- Closes one side of a warehouse robot, lets warm air out and comes off for repairs.
- Datum: y along from the axle, heights from the ground, depths from the robot's midline, in mm.
- Steel wall behind: outer face at 320, top edge 219.5 high. It is open from y 165 to 300 at both ends, 76 to 184 high; the rear opening lacks its lower rear corner, 68 x 46. Its M5 threads for the panel are at y ±325, 61 and 196 high, and at y ±130, 61 high.
- Body side at 325. Fixings may not stand out, because racks pass close.
- Neighbours: deck edge at 301, top 221 high; floor plate top 37.7 high; end covers from y ±340.5.
- Wheel: 180 across, axle 90 high, moving 6 up and down. It must come out with the panel on.
- Rating plate 111 x 63, centred 146.5 ahead and 182 high, with rivets 101 x 53 apart.
- 300 a year.

With 158 vent holes, this is a job for a turret punch: at 300 a year it needs no die of its own, and it also forms the screw recesses. I use 1.52 mm DC01, which takes forming well, then bend and powder-coat it.

The panel is 676 mm long. Its top folds in by 23 mm, lies on the wall's top edge and ends flush with the deck, 1 mm from it. The fold also keeps the long edge straight.

Six M5 screws hold it. Each sits in a dimple 3.5 mm deep, which does two jobs: the 2.75 mm head stays below the surface, and the back of the dimple rests on the wall, so the panel can't be pulled in.

The arch has a radius of 100 mm. The wheel keeps 4 mm at the end of its travel and slides out sideways. Two fields of 79 holes, 5 mm each, lie over the wall's openings; about ten of the rear ones meet steel.

The part in CadQuery (millimetres):

```python
"""Left panel. x runs ahead from the axle, y up from the ground, and z inward from the outer face, which is 325 from the robot's midline."""

from math import cos, pi, radians, sin
import cadquery as cq

SIDES = (1, -1)  # along x ahead and behind, along y up and down
GA16 = 1.52
IN1_2 = 12.7
CLEAR = {3: 3.4, 4: 4.5, 5: 5.5, 6: 6.6, 8: 9, 10: 11}  # clearance holes
WIDTH = 650
CLEARANCE = 25
DECK = 221
FLOOR = CLEARANCE + IN1_2
SEAM_X = 301
SEAM = 1
AXLE = 90
ARCH_R = 100
DIMPLE_H, DIMPLE_D = 3.5, 10.5
PANEL_END, PANEL_Z, BEND_R = 338, FLOOR + 1, 2
PANEL_SCREWS = [(s * y, z) for s in SIDES for y, z in ((325, 196), (325, 61), (130, 61))]
VENT_D, VENT_PITCH, VENT_SLANT, VENT_AT, VENT_ROWS = 5, 10, 24, (230, 128), (10, 11, 12, 13, 12, 11, 10)
RATING_AT = (146.5, 182)
RATING_W = 111
RATING_H = 63
RATING_INSET = 5


def polar(r, angle):
    return r * cos(radians(angle)), r * sin(radians(angle))


def shifted(points, dx, dy):
    return [(x + dx, y + dy) for x, y in points]


def drill(z, points, d, depth):
    """Round cutters that stand on height z."""
    return cq.Workplane("XY", origin=(0, 0, z)).pushPoints(points).circle(d / 2).extrude(depth)


def dimples(z):
    """The cones of the screw dimples, with their wide ends at height z."""
    cone = cq.Solid.makeCone(DIMPLE_D / 2 + DIMPLE_H, DIMPLE_D / 2, DIMPLE_H)
    return (
        cq.Workplane("XY", origin=(0, 0, z))
        .pushPoints(PANEL_SCREWS)
        .eachpoint(lambda loc: cone.moved(loc), useLocalCoordinates=True)
    )


def vent_rows(s):
    """The first and last hole, and the count, of each row of one vent."""
    along, across = polar(VENT_PITCH, VENT_SLANT), polar(VENT_PITCH * sin(pi / 3), VENT_SLANT + 90)
    spot = lambda i, j: (s * (VENT_AT[0] + i * along[0] + j * across[0]), VENT_AT[1] + i * along[1] + j * across[1])
    return [(spot((1 - n) / 2, j), spot((n - 1) / 2, j), n) for j, n in enumerate(VENT_ROWS, -(len(VENT_ROWS) // 2))]


VENTS = [(a[0] + (b[0] - a[0]) * k / (n - 1), a[1] + (b[1] - a[1]) * k / (n - 1)) for s in SIDES for a, b, n in vent_rows(s) for k in range(n)]
RATING_HOLES = [(x * (RATING_W / 2 - RATING_INSET), y * (RATING_H / 2 - RATING_INSET)) for x in SIDES for y in SIDES]
RIVET_HOLE, PANEL_LIP = 2.1, WIDTH / 2 - SEAM_X - SEAM
rivets = shifted(RATING_HOLES, *RATING_AT)

part = (
    cq.Workplane("YZ")
    .moveTo(PANEL_Z, 0)
    .lineTo(DECK - BEND_R - GA16, 0)
    .tangentArcPoint((BEND_R + GA16, BEND_R + GA16))
    .lineTo(DECK, PANEL_LIP)
    .lineTo(DECK - GA16, PANEL_LIP)
    .lineTo(DECK - GA16, GA16 + BEND_R)
    .tangentArcPoint((-BEND_R, -BEND_R))
    .lineTo(PANEL_Z, GA16)
    .close()
    .extrude(PANEL_END, both=True)
)
part = part.cut(drill(0, [(0, AXLE)], 2 * ARCH_R, GA16))
part = part.cut(drill(0, VENTS, VENT_D, GA16))
part = part.union(dimples(GA16)).cut(dimples(0))
part = part.cut(drill(DIMPLE_H, PANEL_SCREWS, CLEAR[5], GA16))
part = part.cut(drill(0, rivets, RIVET_HOLE, GA16))

result = part
```
